A corrugated hose brings two air tubes, 8 and 6 mm, to a robot's vacuum gripper. Its end must be held on the gripper's stem, so that the hose's drag never reaches the tubes while the wrist turns half a turn each way.

The datum is the stem's axis and the gripper's top. The stem is 40 mm across and plain from 11 to 136 mm up. The hose arrives from above and to the left. It ends in a rubber sleeve, 42 mm across over 14 mm, then tapering over 8 mm to 20 mm with a 16 mm mouth. From there the tubes run down to an ejector 120 mm left of the axis, and within the part may not bend tighter than a 26 mm radius. The stem must not be drilled. We need 300 a year.

Nothing may be drilled into the stem, so the part sits on it as a saddle, 56 mm tall and 26 mm wide, hollowed to the stem's 40 mm. Two cable straps round saddle and stem hold it. The saddle's corners are rounded by 7 mm, so that the straps lie smoothly.

The hose end sits in a cup tilted at 45°, so the tubes need only one more bend of 45° to run down. The cup is bored 0.4 mm under the sleeve's size and has a 2 mm slit; an M4 screw through two ears draws it tight. Its tapered bottom stops the sleeve from sliding through.

The tubes drop through a channel between saddle and stem, 17 mm wide and 9 mm deep. They lie in it loosely and carry no load.

A slanted cup over a hidden channel would need a mould with several slides. Sintering PA12 powder builds it without tooling, which suits 300 a year. Walls are 3 mm and more.

The part in FreeCAD (millimetres):

```python
"""Hose anchor. A slit cup that squeezes the hose's sleeve, on a saddle that is strapped to the stem; the air tubes pass under it free of load."""

import FreeCAD as App
import Part
from FreeCAD import Vector

SCREW_CLEARANCE = 4.5  # M4

STEM_D = 40
STEM_HEIGHT = 170

SLEEVE_D = 42
GRIP = 14
CONE = 8
MOUTH = 16

LANE = 24.5
KNEE = 115
LEAN = 45
RUN = 19
WALL = 3
SQUEEZE = 0.4
BACK = 32
WIDTH = 26
CORNER = 7
CHANNEL = (29, 17)
BOTTOM = 80
TOP = 136
SLIT = 2
EAR = (5, 11)

HOSE_END = (App.Placement(Vector(-LANE, 0, KNEE), App.Rotation(Vector(0, 1, 0), 180 - LEAN))
            * App.Placement(Vector(0, 0, -RUN), App.Rotation()))  # from the gripper's top; z runs out of the hose


def block(back, width, corner, height):
    """An upright block from the stem's axis to the back, with its two back corners rounded."""
    box = Part.makeBox(back, width, height, Vector(-back, -width / 2, BOTTOM))
    corners = [e for e in box.Edges
               if abs(e.CenterOfMass.x + back) < 0.01 and abs(abs(e.CenterOfMass.y) - width / 2) < 0.01]
    return box.makeFillet(corner, corners)


def cup(more, z0, lift):
    r = (SLEEVE_D + more) / 2
    barrel = Part.makeCylinder(r, lift - z0, Vector(0, 0, z0))
    cone = Part.makeCone(r, (MOUTH + 4 + more) / 2, CONE, Vector(0, 0, lift))
    return barrel.fuse(cone)


# Saddle, cup and ears
saddle = block(BACK, WIDTH, CORNER, TOP - BOTTOM)
ears_width = SLIT + 2 * EAR[0]
ears = Part.makeBox(ears_width, WALL + EAR[1], GRIP, Vector(-ears_width / 2, SLEEVE_D / 2, -GRIP))
holder = cup(2 * WALL, -GRIP, WALL).fuse(ears).transformed(HOSE_END.toMatrix())
anchor = saddle.fuse(holder).removeSplitter()

# Room for the sleeve and the hose, the slit and the screw hole
sleeve = cup(-SQUEEZE, -GRIP - 1, 0)
mouth = Part.makeCylinder(MOUTH / 2, RUN)
slit = Part.makeBox(SLIT, SLEEVE_D, 2 * GRIP, Vector(-SLIT / 2, 0, CONE - 2 * GRIP))
screw = Part.makeCylinder(SCREW_CLEARANCE / 2, ears_width + 2,
                          Vector(-ears_width / 2 - 1, SLEEVE_D / 2 + WALL + EAR[1] / 2, -GRIP / 2),
                          Vector(1, 0, 0))
for tool in (sleeve, mouth, slit, screw):
    anchor = anchor.cut(tool.transformed(HOSE_END.toMatrix()))

# Channel for the air tubes, and the stem
anchor = anchor.cut(block(CHANNEL[0], CHANNEL[1], WALL, KNEE + RUN / 2 - BOTTOM))
anchor = anchor.cut(Part.makeCylinder(STEM_D / 2, 2 * STEM_HEIGHT, Vector(0, 0, -STEM_HEIGHT)))

result = anchor.removeSplitter()
Part.show(result)
```
